At the end of every swing a prosthetic knee comes straight and its head meets a stop on the damper. The stop must be quiet and must also hold the wearer's weight.

Heights and distances are from the knee's axis. The damper offers a flat land 29 mm above it, from 18 to 31 mm ahead of it and 25 mm wide. Two 3 mm holes, 3.5 mm deep, are drilled in the land, 24.75 mm ahead of the axis and 7 mm either side of the middle. With the leg straight, the head's flat underside should come to rest 34 mm above the axis. A round opening for a nut, 23 mm across and centred 9 mm ahead of the axis, breaks this underside. The nut hangs down to 31 mm above the axis, and its foremost corner is 18.2 mm ahead of it.

Standing on the toes can press the knee straight with 100 N m, which is about 4 kN here. Expect oil traces, sweat and -10 to 50 °C. Workshops must be able to change it without cleaning off glue. 400 a year; tooling must stay small.

Four kilonewtons on a quiet stop calls for a tough elastomer and all the area that the land gives. The pad is 25 by 12.5 mm, which leaves 304 mm² at its top, but 16 mm² of that lie under the nut's opening. So the pressure is 4,000 / 288 mm², or 14 MPa. I choose TPU of 95 Shore A, a firm grade that still softens the knock. How far it gives under full load and sets over time is to be tested. The same test must show whether the nut cuts the pad: its corner is only 0.3 mm behind the pad, which bulges when squeezed.

Its 5 mm thickness fills the gap from 29 to 34 mm, so the pad itself sets the straight position.

Two pegs, 3.2 mm in diameter and 3 mm long, press into the 3 mm holes and hold by their own squeeze. A worn pad pulls out and a new one pushes in. The pegs' tips are chamfered to start easily.

The pad is injection moulded in one piece with its pegs. Its sides have 1° of draft, and its corners are rounded to 1.5 mm.

The part in FreeCAD (millimetres):

```python
"""Extension bumper: x ahead, z up. The origin is on the land, 24.75 mm ahead of the knee's axis and 29 mm above it."""

import math

import FreeCAD as App
import Part
from FreeCAD import Vector

SIDES = (-1, 1)
PAD_L = 25
PAD_W = 12.5
PAD_T = 5
PAD_R = 1.5
PAD_DRAFT = 1
PAD_PEG_D, PAD_PEG_L, PAD_PEG_Y, PAD_GRIP = 3, 3, 7, 0.2


def rounded_rectangle(width, length, radius, z):
    x, y = width / 2 - radius, length / 2 - radius
    up = Vector(0, 0, 1)
    return Part.Wire([
        Part.makeCircle(radius, Vector(x, y, z), up, 0, 90),
        Part.makeLine(Vector(x, y + radius, z), Vector(-x, y + radius, z)),
        Part.makeCircle(radius, Vector(-x, y, z), up, 90, 180),
        Part.makeLine(Vector(-x - radius, y, z), Vector(-x - radius, -y, z)),
        Part.makeCircle(radius, Vector(-x, -y, z), up, 180, 270),
        Part.makeLine(Vector(-x, -y - radius, z), Vector(x, -y - radius, z)),
        Part.makeCircle(radius, Vector(x, -y, z), up, 270, 360),
        Part.makeLine(Vector(x + radius, -y, z), Vector(x + radius, y, z)),
    ])


inset = PAD_T * math.tan(math.radians(PAD_DRAFT))
pad = Part.makeLoft([
    rounded_rectangle(PAD_W, PAD_L, PAD_R, 0),
    rounded_rectangle(PAD_W - 2 * inset, PAD_L - 2 * inset, PAD_R - inset, PAD_T),
], True, True)
pegs = [
    Part.makeCylinder((PAD_PEG_D + PAD_GRIP) / 2, PAD_PEG_L, Vector(0, side * PAD_PEG_Y, -PAD_PEG_L))
    for side in SIDES
]
pad = pad.multiFuse(pegs).removeSplitter()
pad = pad.makeChamfer(0.4, [e for e in pad.Edges if e.CenterOfMass.z < -PAD_PEG_L + 0.01])

result = pad
Part.show(result)
```
